Hair cutting scissors need a pivot that holds two blades together under a spring, and that the stroke can't unwind. Zero is the plane between the blades on the pivot axis; +z is the moving blade's side.

- Moving blade: 4.5 mm ground bore up to z = 2.3, then a seat 7.4 mm across up to its face at z = 3. A 0.3 mm washer with a 4.7 mm bore lies on the seat's floor.
- Still blade: 3.5 mm square hole with R0.4 corners, down to z = −3. The screw must slide in it but not turn.
- Below that, a spring plate with a 3.1 mm hole, then a hand dial tapped M3 × 0.35 from z = −4.1 to −7.65.
- As faces wear, the blades draw together by some tenths; nothing may seat on the still blade.
- Loads: about 153 N sideways while cutting; up to 64 N pull.
- Water and disinfectant; the top is visible.

Yearly need: 3,000.

A wearing journal in a wet place asks for hardenable stainless: 420, turned and threaded, milled square, hardened, then ground on the journal. The visible dome is polished.

The head is 7.2 mm across, 0.1 mm clear of its seat all round. Its rim is 0.5 mm high and ends almost flush with the blade; a 0.6 mm dome rises from there. The journal is 4.47 mm, 0.03 mm under the bore. It bears over 1.9 mm, so 153 N gives 18 MPa.

The journal stops at z = 0.4, inside the moving blade, and so leaves room for wear. From there a 3.42 mm square runs to z = −2.8. Its play of 0.08 mm allows for unground flats. Its corners keep the journal's 4.47 mm circle and so clear the R0.4 corners of the hole.

The M3 × 0.35 thread lies inside the square and ends at z = −7.4, just within the dial. About 3 mm is engaged, ample for 64 N. Lead-ins of 0.25 mm on square and thread help assembly.

CAD program (CadQuery, mm):

```python
"""Pivot screw."""

import math

import cadquery as cq

THICK = 3
HEAD_D = 7.2
HEAD_RIM = 0.5
DOME = 0.6
SEAT_DEPTH = 0.7
WASHER_T = 0.3
BORE_D = 4.5
JOURNAL_PLAY = 0.03
SQUARE = 3.5
SQUARE_PLAY = 0.08
JOURNAL_END = 0.4  # inside the moving blade, so that the shoulder stays off the still blade as the dial takes up wear
SQUARE_END, SCREW_END, LEAD_IN = -2.8, -7.4, 0.25
THREAD_D = 3
SEAT_Z = THICK - SEAT_DEPTH
HEAD_Z = SEAT_Z + WASHER_T
DOME_Z = HEAD_Z + HEAD_RIM + DOME

head, journal, thread = HEAD_D / 2, (BORE_D - JOURNAL_PLAY) / 2, THREAD_D / 2
dome_r = (head**2 + DOME**2) / (2 * DOME)
half = math.asin(head / dome_r) / 2

body = (
    cq.Workplane("XZ")
    .moveTo(0, SCREW_END)
    .lineTo(thread - LEAD_IN, SCREW_END)
    .lineTo(thread, SCREW_END + LEAD_IN)
    .lineTo(thread, SQUARE_END)
    .lineTo(journal - LEAD_IN, SQUARE_END)
    .lineTo(journal, SQUARE_END + LEAD_IN)
    .lineTo(journal, HEAD_Z)
    .lineTo(head, HEAD_Z)
    .lineTo(head, DOME_Z - DOME)
    .threePointArc((dome_r * math.sin(half), DOME_Z - dome_r * (1 - math.cos(half))), (0, DOME_Z))
    .close()
    .revolve(360, (0, 0, 0), (0, 1, 0))
)

# the square that keys it in the still blade
around_square = (
    cq.Workplane("XY", origin=(0, 0, SQUARE_END))
    .circle(head)
    .rect(SQUARE - SQUARE_PLAY, SQUARE - SQUARE_PLAY)
    .extrude(JOURNAL_END - SQUARE_END)
)

result = body.cut(around_square)
```
